This is the foot of a rolling grill cart. Measured from the ground and the cart's centre, y to the rear, a sheet-metal pedestal stands on it at 140 mm. The pedestal is 364 mm wide at y -118, 389 at y -71 and 425 at y 183, and is held by 1/4-20 screws from above at (±115, -104) and (±195, 139.5). Four casters with 11.1 x 22.2 mm grip-ring stems sit at (±267, ±254), with their 18 mm collars bearing at 70 mm. A 17 kg propane cylinder, 310 mm across and 470 tall with a 200 mm foot ring, slides in from behind below an obstacle at 590 mm. It must then stand at 85 mm, centred on y 42, with 10 to 15 mm of play each way. The pedestal brings 600 N, from a 50 kg grill head and its own 10 kg. Rain and leaked gas must drain. 4,000 are needed a year.

The seat, cylinder well, outriggers and sockets all belong in one piece, and 4,000 a year carries a mould. I choose 30% glass-filled polypropylene with 4 mm walls, in a two-plate mould parted at the lower rim.

The pedestal sits in a recess with at least 2.5 mm around it. Ribs run below its walls and on to the sockets. They are 1.8 mm at the tip, with 0.5° of draft a side.

The cylinder's way is sunk to 105 mm, so a 470 mm cylinder passes 15 mm under the obstacle. Its ring then drops 20 mm onto spokes in the well, where it has nearly 14 mm of play. Forward, though, the cylinder's body reaches y 42 - 155 = -113 and the inside of the pedestal's 1.2 mm front sheet is at -116.8, so it touches after 4 mm, 6 mm short of the play asked. No base can give more with the centre at y 42, so the brief's centre and its play can't both be met, and the lead engineer must choose between them before the mould is cut. I advise a centre at y 49: the well moves 7 mm back, which leaves nearly 11 mm, and anything on the pedestal that is aimed at the cylinder's axis moves with it. To keep y 42 is to accept 4 mm forward. Until that is settled, the well stays at y 42, where the brief puts it. Eight holes between the spokes and one in the hub drain the well.

Each caster collar bears on a socket mouth of about 110 mm². A quarter of the 770 N from pedestal and cylinder gives 193 / 110 = 1.8 MPa. Cored bosses take heat-set inserts for the four screws.

The model, in CadQuery:

```python
"""Base."""

from math import atan2, cos, degrees, radians, sin, sqrt, tan
import cadquery as cq

INSERT_HOLE = 8.1
CASTER_X = 267
CASTER_Y = 254
HOOD_TOP = 67
STEM_L = 22.2
COLLAR_H = 3
SOCKET_D = 11.3
RIM_Z, CROWN_Z, CROWN_R, EDGE_R, SKIRT_DRAFT, WALL = 67, 175, 850, 19, 5, 4
CORNER_R, WAIST_X = 37.5, 264.5
BAY_Y, BAY_R, HORN_ANGLE, HORN_ROOT_R = -183, 750, 35, 35
FLOOR_Z, RECESS_GAP, RECESS_BOW_Y, RECESS_R, RECESS_DRAFT = 140, 2.5, -141, 20, 2
WAY_Z, WAY_W, WELL_R = 105, 230, 8  # the cylinder's way in, sunk so that a 470 tall one passes under the obstacle at 590
WELL_Y, WELL_Z, WELL_TOP_D, WELL_FLOOR_D = 42, RIM_Z + WALL, 296, 210  # takes a 20 lb cylinder's dome and 200 mm foot ring
HUB_D, SPOKES, SPOKE_W, SPOKE_H = 46, 8, 3, 14
DRAIN_D, DRAIN_R, HUB_DRAIN_R = 7, 60, 12  # one between each two spokes, one in the hub
RIB_Z, RIB_TIP, RIB_DRAFT = 80, 1.8, 0.5
RIB_X, RIB_Y = 80, (-40, WELL_Y, 120)
SOCKET_Z, SOCKET_OD, SOCKET_DRAFT, SOCKET_LEAD, BOSS_D, BOSS_H = HOOD_TOP + COLLAR_H, 17.5, 0.6, 0.8, 15, 18
T = 1.2  # thickness of the pedestal's front sheet, and of a brace across its rear
FRONT_Y, SEAM_Y, REAR_Y, SEAM_X = -118, -71, 183, 194.5
SPLAY = 4
TAB_X = 115
FOOT_HOLE_IN = 14
FOOT_HOLE_Y = 210
LEFT = cq.Location((-SEAM_X, SEAM_Y, FLOOR_Z), (0, 0, SPLAY))


def polar(r, angle):
    return cq.Vector(r * cos(radians(angle)), r * sin(radians(angle)))


def wall_x(y):
    """Half the pedestal's width at y."""
    return SEAM_X + (y - SEAM_Y) * tan(radians(SPLAY))


def envelope(inset):
    """The arched body, inset from its outer skin."""
    r, front, rear = CORNER_R - inset, cq.Vector(CASTER_X, -CASTER_Y), cq.Vector(CASTER_X, CASTER_Y)
    reach = CASTER_X - WAIST_X  # the hollow side touches both corners
    side_r = (CASTER_Y**2 + reach**2 - CORNER_R**2) / (2 * (CORNER_R + reach))
    touch = degrees(atan2(CASTER_Y, side_r - reach))
    horn, along = front - polar(r, HORN_ANGLE), polar(1, 90 + HORN_ANGLE)
    bay, bay_r = cq.Vector(0, BAY_Y - BAY_R), BAY_R + inset
    b = (horn - bay).dot(along)
    root = horn + along * (-b + sqrt(b * b - (horn - bay).Length ** 2 + bay_r**2))
    half = [
        horn,
        front + polar(r, -90), front + polar(r, touch),
        cq.Vector(WAIST_X - inset, 0), rear + polar(r, -touch),
        rear + polar(r, 45), rear + polar(r, 90),
    ]
    outline = cq.Workplane("XY").moveTo(-root.x, root.y).threePointArc((0, BAY_Y + inset), (root.x, root.y))
    for side in (half, [cq.Vector(-p.x, p.y) for p in reversed(half)]):
        outline = outline.lineTo(side[0].x, side[0].y)
        for middle, end in zip(side[1::2], side[2::2]):
            outline = outline.threePointArc(middle, end)
    roots = cq.selectors.BoxSelector((-root.x - 1, root.y - 1, -1), (root.x + 1, root.y + 1, 1))
    plan = cq.Sketch().face(outline.close().val()).vertices(roots).fillet(HORN_ROOT_R + inset)
    crown = (
        cq.Workplane("YZ", origin=(-2 * CASTER_X, 0, CROWN_Z - CROWN_R))
        .circle(CROWN_R - inset)
        .extrude(4 * CASTER_X)
    )
    return (
        cq.Workplane("XY", origin=(0, 0, RIM_Z))
        .placeSketch(plan)
        .extrude(CROWN_Z - RIM_Z + 5, taper=SKIRT_DRAFT)
        .intersect(crown)
        .faces(">Z")
        .edges()
        .fillet(EDGE_R - inset)
    )


def recess(grow):
    """The seat of the pedestal, the cylinder's well and its way in from behind, grown into the base."""
    gap = RECESS_GAP + grow
    front, rear = FRONT_Y - gap - 2, REAR_Y + T + gap + 2
    slope = atan2(FLOOR_Z - WELL_Z, (WELL_TOP_D - WELL_FLOOR_D) / 2)
    out = grow * tan(slope / 2)

    front_x, rear_x = wall_x(front) + gap, wall_x(rear) + gap
    outline = (
        cq.Workplane("XY")
        .moveTo(-front_x, front)
        .threePointArc((0, RECESS_BOW_Y - grow), (front_x, front))
        .lineTo(rear_x, rear)
        .lineTo(-rear_x, rear)
        .close()
    )
    plan = (
        cq.Sketch()
        .face(outline.val())
        .vertices("<Y")
        .fillet(RECESS_R + grow)
        .reset()
        .vertices(">Y")
        .fillet(6 + grow)
    )
    seat = (
        cq.Workplane("XY", origin=(0, 0, FLOOR_Z - grow))
        .placeSketch(plan)
        .extrude(CROWN_Z - FLOOR_Z + 10, taper=-RECESS_DRAFT)
    )

    foot = (WELL_FLOOR_D / 2 + out, WELL_Z - grow)
    profile = (
        cq.Sketch()
        .polygon([(0, WELL_Z - grow), foot, (WELL_TOP_D / 2 + out, FLOOR_Z - grow), (0, FLOOR_Z - grow), (0, WELL_Z - grow)])
        .vertices(cq.selectors.NearestToPointSelector((*foot, 0)))
        .fillet(WELL_R + grow)
    )
    well = cq.Workplane("YZ", origin=(0, WELL_Y, 0)).placeSketch(profile).revolve(360, (0, 0, 0), (0, 1, 0))

    # its sides slope like the well's, to pass the cylinder's dome
    side = [(WAY_W / 2 + out, WAY_Z - grow), (WAY_W / 2 + out + (CROWN_Z - WAY_Z) / tan(slope), CROWN_Z - grow)]
    section = (
        cq.Sketch()
        .polygon([*side, *[(-x, z) for x, z in reversed(side)], side[0]])
        .vertices("<Y")
        .fillet(WELL_R + grow)
    )
    way = cq.Workplane("XZ", origin=(0, WELL_Y, 0)).placeSketch(section).extrude(-CASTER_Y - CORNER_R)

    brim_x = WELL_TOP_D / 2 + WELL_R
    brim = cq.selectors.BoxSelector((-brim_x, front, WAY_Z - grow - 1), (brim_x, rear + 2, CROWN_Z - 10))
    return seat.union(well).union(way).edges(brim).fillet(WELL_R - grow)


def rib(a, b, z=RIB_Z):
    """A drafted rib under the base, from a to b in plan."""
    a, b = cq.Vector(a), cq.Vector(b)
    length, height = (b - a).Length, CROWN_Z - z
    spread = 2 * height * tan(radians(RIB_DRAFT))
    return (
        cq.Workplane(cq.Plane((a + b) * 0.5 + cq.Vector(0, 0, z), b - a, (0, 0, 1)))
        .rect(length, RIB_TIP)
        .workplane(offset=height)
        .rect(length + spread, RIB_TIP + spread)
        .loft(ruled=True)
    )


CASTERS = [(x * CASTER_X, y * CASTER_Y) for y in (-1, 1) for x in (-1, 1)]
FOOT_HOLE = (LEFT * cq.Location((FOOT_HOLE_IN, FOOT_HOLE_Y, 0))).toTuple()[0]
FIXINGS = [(s * x, y) for x, y in ((TAB_X, FRONT_Y + FOOT_HOLE_IN), (-FOOT_HOLE[0], FOOT_HOLE[1])) for s in (-1, 1)]


def base_top():
    """The base as a solid lump: all that is seen from above."""
    # hub and spokes keep the foot ring out of the wet
    spokes = (
        cq.Workplane("XY", origin=(0, WELL_Y, WELL_Z))
        .circle(HUB_D / 2)
        .extrude(SPOKE_H, taper=2)
        .polarArray(WELL_TOP_D / 4, 0, 360, SPOKES)
        .rect(WELL_TOP_D / 2 - HUB_D + SPOKE_W, SPOKE_W)
        .extrude(SPOKE_H, taper=2)
        .moveTo(0, 0)
        .circle(HUB_D / 2 - SPOKE_W)  # a 1 1/2 in gas line hole can be drilled inside
        .cutBlind(SPOKE_H, taper=-2)
    )
    drains = (
        cq.Workplane("XY", origin=(0, WELL_Y, WELL_Z))
        .pushPoints([polar(DRAIN_R, (k + 0.5) * 360 / SPOKES) for k in range(SPOKES)] + [polar(HUB_DRAIN_R, 90)])
        .circle(DRAIN_D / 2)
        .extrude(-WALL)
    )
    inserts = (
        cq.Workplane("XY", origin=(0, 0, FLOOR_Z))
        .pushPoints(FIXINGS)
        .circle(INSERT_HOLE / 2)
        .extrude(-BOSS_H)
    )
    return envelope(0).cut(recess(0)).union(spokes).cut(drains).cut(inserts)


def base_room():
    """The hollow under the base, between its ribs, bosses and sockets."""
    wide, deep = CASTER_X + CORNER_R, CASTER_Y + CORNER_R
    ribs = [rib((-wide, y), (wide, y)) for y in (FRONT_Y, *RIB_Y, REAR_Y)]
    for s in (-1, 1):
        ribs += [rib((s * RIB_X, -deep), (s * RIB_X, deep)), rib((s * wall_x(FRONT_Y), FRONT_Y), (s * wall_x(REAR_Y), REAR_Y))]
        for y in (FRONT_Y, REAR_Y):  # from the pedestal's corners to the sockets, which they brace down to the mouth
            corner, socket = cq.Vector(s * wall_x(y), y), cq.Vector(s * CASTER_X, CASTER_Y * y / abs(y))
            way = (socket - corner).normalized() * (CORNER_R + WALL)
            across = cq.Vector(-way.y, way.x)
            ribs += [rib(corner, socket + way, SOCKET_Z + 1), rib(socket - across, socket + across, SOCKET_Z + 1)]
    r, seat, h, draft = SOCKET_D / 2, STEM_L + 2, FLOOR_Z - SOCKET_Z, tan(radians(SOCKET_DRAFT))
    # socket for a 7/16 in grip-ring stem, with a lead-in for the ring
    bore = (
        cq.Workplane("XZ")
        .polyline([(0, 0), (r + SOCKET_LEAD, 0), (r, 2 * SOCKET_LEAD), (r, seat), (r - (h - seat) * draft, h), (0, h)])
        .close()
        .revolve(360, (0, 0, 0), (0, 1, 0))
    )
    bosses = (
        cq.Workplane("XY", origin=(0, 0, FLOOR_Z - BOSS_H))
        .pushPoints(FIXINGS)
        .circle(BOSS_D / 2)
        .extrude(BOSS_H, taper=-1)
    )
    sockets = (
        cq.Workplane("XY", origin=(0, 0, SOCKET_Z))
        .pushPoints(CASTERS)
        .circle(SOCKET_OD / 2)
        .extrude(h, taper=-SOCKET_DRAFT)
    )
    frame = ribs[0]
    for part in (*ribs[1:], bosses, sockets):
        frame = frame.union(part)
    for x, y in CASTERS:
        frame = frame.cut(bore.translate((x, y, SOCKET_Z)))
    return envelope(WALL).cut(recess(WALL)).cut(frame)


result = base_top().cut(base_room())
```
